A small brushed motor in a steering servo needs its pinion. The motor's shaft is 1.0 mm in diameter and ends 1.2 mm above the pinion's lower end, which is the datum. The motor's front boss lies 0.2 mm below the datum, and a fixed ceiling is 1.4 mm above it. The space round the axis is 2.78 mm across at its narrowest.

The pinion drives a nylon wheel of 52 teeth, module 0.2, 20° pressure angle, profile shift +0.08, tips 10.85 mm across, at 6.2 mm centres. That wheel's face lies between 0.4 and 1.2 mm above the datum. The reduction is 52 : 9.

Torque is 2 mN·m at stall, speed up to 25,000 rpm, with constant reversing. The pinion must not slip on the shaft. Yearly need: 200,000.

Nine teeth of module 0.2 round a 1 mm shaft leave very little material: from the bore to the tooth roots is only 0.23 mm. A plastic ring that thin would creep or split under a press fit, so the pinion is stainless steel.

At 200,000 a year, metal injection moulding forms the teeth, with their round roots, and the cored bore in one shot. Sintering scatters the bore too much for a press fit, so it is reamed to 0.985 mm, 0.015 mm under the shaft. The grip has to hold 2 mN·m / 0.5 mm = 4 N at the shaft's surface. A 0.1 mm chamfer at the lower end starts the shaft. Tumbling smooths the teeth that run against nylon.

A profile shift of +0.45 thickens the roots. The tips are 2.34 mm across and clear the space round them. The length of 1.2 mm covers the wheel's whole face and ends flush with the shaft.

The model, in build123d:

```python
"""Motor pinion."""

from collections import namedtuple
from functools import cache
from math import acos, cos, degrees, pi, radians, sin, tan
from build123d import *

Stage = namedtuple("Stage", "module pinion wheel centres shifts addenda backlash swell", defaults=[0])
STAGES = [
    Stage(0.2, 9, 52, 6.2, (0.45, 0.08), (0.9, 1.05), 0.04, swell=0.007),
    Stage(0.25, 11, 41, 6.4, (0.1, -0.48), (1.05, 0.7), 0.05),
    Stage(0.3, 8, 34, 6.4, (0.35, 0.0), (0.95, 0.9), 0.03),
    Stage(0.5, 9, 20, 7.4, (0.2, 0.12), (1.05, 0.78), 0.03),
]
PRESSURE_ANGLE, TIP_CLEARANCE, ROOT_ROUND = 20, 0.25, 0.45  # clearance and height of the round root in modules
PINION_LENGTH = 1.2
PINION_BORE = 0.985
PINION_CHAMFER = 0.1
ON_FLOOR = (Align.CENTER, Align.CENTER, Align.MIN)


def level(z):
    return Plane.XY.offset(z)


def polar(radius, angle):
    return radius * cos(angle), radius * sin(angle)


def tip_radius(mesh, member):
    return mesh.module * ((mesh.pinion, mesh.wheel)[member] / 2 + mesh.shifts[member] + mesh.addenda[member])


def tooth_plan(mesh, member, z, phase=0.0):
    """Involute teeth with round roots, of the pinion (0) or the wheel (1); one points along +x, or phase pitches further round."""
    module, teeth, shift = mesh.module, (mesh.pinion, mesh.wheel)[member], mesh.shifts[member]
    pitch_r, alpha, step = module * teeth / 2, radians(PRESSURE_ANGLE), 2 * pi / teeth
    base_r, tip_r, root_r = pitch_r * cos(alpha), tip_radius(mesh, member), mesh.centres - tip_radius(mesh, 1 - member) - TIP_CLEARANCE * module
    foot_r = root_r + ROOT_ROUND * module
    start_r = max(base_r, foot_r)
    thickness = module * (pi / 2 + 2 * shift * tan(alpha)) - mesh.backlash / 2

    def half(r):
        roll = acos(min(base_r / r, 1))
        return thickness / (2 * pitch_r) + tan(alpha) - alpha - tan(roll) + roll

    radii = [start_r + (tip_r - start_r) * (k / 4) ** 1.5 for k in range(5)]
    with BuildLine() as tooth:
        for side in (-1, 1):
            Spline(*(polar(r, side * half(r)) for r in radii))
            if start_r > foot_r:
                Line(polar(foot_r, side * half(foot_r)), polar(start_r, side * half(foot_r)))
        Line(polar(tip_r, -half(tip_r)), polar(tip_r, half(tip_r)))
        ThreePointArc(polar(foot_r, half(foot_r)), polar(root_r, step / 2), polar(foot_r, step - half(foot_r)))
    with BuildSketch(level(z)) as plan:
        make_face([turn * edge for turn in PolarLocations(0, teeth, phase * degrees(step)).local_locations for edge in tooth.edges()])
    return plan.sketch


def pinion_plan(stage, z):
    return tooth_plan(STAGES[stage], 0, z)


@cache
def make_motor_pinion():
    with BuildPart() as pinion:
        extrude(pinion_plan(0, 0), amount=PINION_LENGTH)
        Cylinder(PINION_BORE / 2, PINION_LENGTH, align=ON_FLOOR, mode=Mode.SUBTRACT)
        Cone(PINION_BORE / 2 + PINION_CHAMFER, PINION_BORE / 2, PINION_CHAMFER, align=ON_FLOOR, mode=Mode.SUBTRACT)
    return pinion.part


result = make_motor_pinion()
```
